Two upright posts guide the lifting platform of a warehouse carrier over its 70 mm stroke. Take the post's seat on the frame as zero. A foot with a 25.03 mm bore holds the post up to 86 mm, and an M6 screw enters from below. A recirculating-ball bushing of 25 mm bore and 59 mm length runs on it; its top is at 149 mm with the platform down and 219 mm with it up. There a 4 mm rubber buffer stops it, under a 36 mm washer held by an M6 screw. Side load is at most 520 N per post, at the middle of the bushing. The air is dusty, and 600 posts are needed a year.

Balls run directly on this post, so its surface has to be hard and ground. Case-hardened 25 mm shaft is sold that way; it is cut to length, chamfered 1 mm at both ends and tapped.

The length follows from the stroke. The bushing's top reaches 219 mm and the buffer adds 4, so the post is 223 mm long and the washer sits on its end.

Bending is worst with the platform up. The bushing's middle is then at 190 mm, 104 mm above the foot: 520 × 104 = 54 N m. On a solid 25 mm section that is 35 MPa, with about 0.05 mm of deflection.

Each end has an M6 thread 16 mm deep. The lower one ends far below the top of the foot, so the section that bends is solid.

The part in OpenSCAD (millimetres):

```openscad
// Guide post.

$fn = 96;

STROKE = 70;
BASE_Z = 25;
PLATE_T = 8;
FLOOR = BASE_Z + PLATE_T;
SEAT_DEPTH = 2;
SEAT_Z = FLOOR - SEAT_DEPTH;
PLATFORM_Z = 180;
GUIDE_D = 25;
BUFFER_T = 4;
PITCH = 1.0;  // M6

POST_H = PLATFORM_Z + STROKE + BUFFER_T - SEAT_Z;
CHAMFER = 1;
TAP_D = 6;
TAP_DEPTH = 16;

eps = 0.01;

// A thread up from z = 0, with three pitches of tap drill behind it.
module blind_tap(d, depth) {
    translate([0, 0, -eps]) {
        cylinder(d = d, h = depth + eps);
        cylinder(d = d - PITCH, h = depth + 3 * PITCH + eps);
    }
}

// A round bar with both ends chamfered.
module post(d, h, c) {
    r = d / 2;
    rotate_extrude()
        polygon([
            [0, 0], [r - c, 0], [r, c],
            [r, h - c], [r - c, h], [0, h]
        ]);
}

difference() {
    post(GUIDE_D, POST_H, CHAMFER);
    blind_tap(TAP_D, TAP_DEPTH);
    translate([0, 0, POST_H])
        mirror([0, 0, 1])
            blind_tap(TAP_D, TAP_DEPTH);
}
```
